All cables of an ROV enter its electronics tube through one end closure, which is yours. Two a year.

It seats on a flange 114 mm across with an 88 mm bore. The flange has an O-ring in its face, at 47 mm radius, and six M3 threads at 53 mm radius, the first at 30°.

Twelve M10 fittings go through it: tether, six thrusters, two battery leads, lamps, a depth sensor and a vent. Each has a 17 mm head with its own O-ring outside, and inside a nut 18.5 mm across corners and 5 mm thick. Their threads are 14 mm long. The nuts must stay within the flange's bore, and fingers must reach the spanner flats.

Working depth is 25 m, so 0.25 MPa presses from outside. Fresh water, brackish at times. The closure comes off for service.

Twelve fittings in an 88 mm circle is the real task. I put nine on a 33 mm radius and three on a 12 mm radius. Neighbours are then at least 20.8 mm apart, so the 17 mm heads keep 3.8 mm between them and the nuts' corners 2.3 mm. The outer nuts end at 42.2 mm, inside the 44 mm bore.

One need is missed: fingers don't reach the spanner flats. A fingertip is some 15 mm wide and the gaps are 3.8 mm, and twelve heads can't be spread that far within this bore. So I supply a tube spanner with each cap. It fits the flats, has an 8 mm slot for the lead and is 22 mm outside, which clears the next head by 1.3 mm. It turns every fitting, but it isn't fingers. The program below builds the cap alone; the spanner has still to be drawn. The choice is the lead engineer's: accept the spanner, or move five fittings to another closure. Seven is the most that leave a fingertip's room here, six on a 34 mm radius round one in the middle, with 17 mm between heads.

The part is a flat 6061 disc, laser-cut from bright plate, drilled and anodised. Both faces have to seal against O-rings, and bright plate is smooth enough without turning.

At 6 mm thick, a plain disc on the 88 mm bore would see 1.25 × 0.25 × 44² / 6² = 17 MPa. Between the inner holes about half the metal is left, so roughly 33 MPa, far below the yield of 240. The fittings' 14 mm threads pass the disc and nut with 3 mm over. Six 3.4 mm holes take the M3 screws; at depth the water presses the cap on.

CAD program (CadQuery, mm):

```python
"""Rear cap."""

import math
import cadquery as cq


def polar(r, angle):
    return r * math.cos(math.radians(angle)), r * math.sin(math.radians(angle))


def ring(r, count, start=0):
    return [polar(r, start + 360 * k / count) for k in range(count)]


CLEAR = {3: 3.4, 10: 10.2}
MAIN_D = 114
CAP_T = 6
CAP_SCREW_EDGE = 4
PORTS = ring(33, 9, 90) + ring(12, 3, 30)  # tether, three thrusters, plus, minus, three thrusters; sensor, vent, lamps

cap_screws = ring(MAIN_D / 2 - CAP_SCREW_EDGE, 6, 30)

result = (
    cq.Workplane("XY")
    .circle(MAIN_D / 2)
    .extrude(CAP_T)
    .faces(">Z")
    .workplane(origin=(0, 0, CAP_T))
    .pushPoints(cap_screws)
    .hole(CLEAR[3])
    .faces(">Z")
    .workplane(origin=(0, 0, CAP_T))
    .pushPoints(PORTS)
    .hole(CLEAR[10])
)
```
